Two side brushes of a robot vacuum turn opposite ways. Two of these pieces, identical and meshing with each other, stand side by side on top of the gearbox; each also drives one brush by a round belt 1.5 mm thick.

Heights are from the shoulder of the piece's steel shaft. Above it the shaft is 2 mm across, knurled, and ends at 7.6. The shafts stand 12 mm apart. Both belts run at height 5.6. The gearbox ends 0.2 below the shoulder, and the housing's deck is at 11.1.

The shafts turn at 350 rpm and the brushes must turn at 175; the brush's pulley is 19 mm across at the belt's middle. A belt pulls with about 3 N, and slips at 15 mN·m at most when hair jams a brush. Greased teeth. 400,000 a year.

Gear and pulley are one acetal moulding: the teeth lie in the core, and two slides form the belt's groove.

Equal gears 12 mm apart have a pitch diameter of 12, which gives 20 teeth of module 0.6. They are 3.2 mm high. A jammed brush puts 15/6 = 2.5 N on a tooth, or about 4 MPa at its root, which is light for acetal.

Half the brush pulley's 19 mm gives 9.5 mm at the belt's middle. Both belts run at one height, and each reaches 5.5 mm from its shaft, so 1 mm stays free between them. The belt rests on the groove's floor, 8 mm across, between flanges 10.5 mm across. The sloping flanks stay about 0.02 mm clear of it and only guide it, so it grips by its pull on the floor and does not wedge.

The bore is 1.94 mm, pressed on the knurl up to the shoulder, and uses the shaft's whole 7.6 mm. A ring-shaped hollow 2.8 mm deep in the underside leaves walls of about 1.3 mm at hub and rim, so the gear part cools evenly and stays round.

The model, in CadQuery:

```python
"""Take-off gear. Heights here are from the ground under the robot; the shaft's shoulder lies at TAKE_OFF_Z."""

import math
import cadquery as cq

GRIP = 0.06  # on the diameter of a pressed bore; the crests of the shaft's knurl come on top
BELT_Z = 55
BELT_D = 1.5
SMALL_PULLEY_D = 9.5
TAKE_OFF_Z = 49.4
MODULE = 0.6
TAKE_OFF_TEETH = 20
BACKLASH = 0.14
SHAFT_D = 2


def polar(r, angle):
    return r * math.cos(math.radians(angle)), r * math.sin(math.radians(angle))


def turned(points):
    """A section of (radius, height) points revolved about z."""
    return cq.Workplane("XZ").polyline(points).close().revolve(360, (0, 0, 0), (0, 1, 0))


def involute(angle):
    return math.tan(angle) - angle


def toothed(teeth, flank, z):
    """A gear's outline at height z from one flank, given as (radius, half angle): root, foot of the curve, middle, tip. A tooth lies on +x."""
    outline = cq.Workplane("XY", origin=(0, 0, z))
    for k in range(teeth):
        turn = 360 * k / teeth
        left, right = ([polar(r, turn + s * math.degrees(a)) for r, a in flank] for s in (-1, 1))
        outline = outline.lineTo(*left[0]) if k else outline.moveTo(*left[0])
        outline = (
            outline.lineTo(*left[1])
            .threePointArc(left[2], left[3])
            .lineTo(*right[3])
            .threePointArc(right[2], right[1])
            .lineTo(*right[0])
        )
    return outline.close()


def spur(module, teeth, z):
    pitch, pressure = module * teeth / 2, math.radians(20)
    base, root, tip = pitch * math.cos(pressure), pitch - 1.25 * module, pitch + module
    half = lambda r: (math.pi * module - BACKLASH) / (4 * pitch) + involute(pressure) - involute(math.acos(base / r))
    foot = max(base, root + 0.3 * module)
    return toothed(teeth, [(root, half(foot)), *[(r, half(r)) for r in (foot, (foot + tip) / 2, tip)]], z)


def groove(pitch_d, flange):
    """A belt's vee groove between two flanges, from below to above."""
    r = pitch_d / 2
    return [
        (r + flange, BELT_Z - 2),
        (r + flange, BELT_Z - 1.2),
        (r - BELT_D / 2, BELT_Z - 0.45),
        (r - BELT_D / 2, BELT_Z + 0.45),
        (r + flange, BELT_Z + 1.2),
        (r + flange, BELT_Z + 2),
    ]


pulley = turned([
    (0, BELT_Z - 2.4),
    (SMALL_PULLEY_D / 2, BELT_Z - 2.4),
    (SMALL_PULLEY_D / 2, BELT_Z - 2),
    *groove(SMALL_PULLEY_D, 0.5),
    (0, BELT_Z + 2),
])
recess = turned([(2.3, TAKE_OFF_Z), (4, TAKE_OFF_Z), (3.9, TAKE_OFF_Z + 2.8), (2.4, TAKE_OFF_Z + 2.8)])

gear = (
    spur(MODULE, TAKE_OFF_TEETH, TAKE_OFF_Z)
    .extrude(BELT_Z - 2.4 - TAKE_OFF_Z)
    .union(pulley)
    .cut(recess)
    .faces(">Z")
    .workplane(origin=(0, 0, 0))
    .hole(SHAFT_D - GRIP)
)

result = gear
```
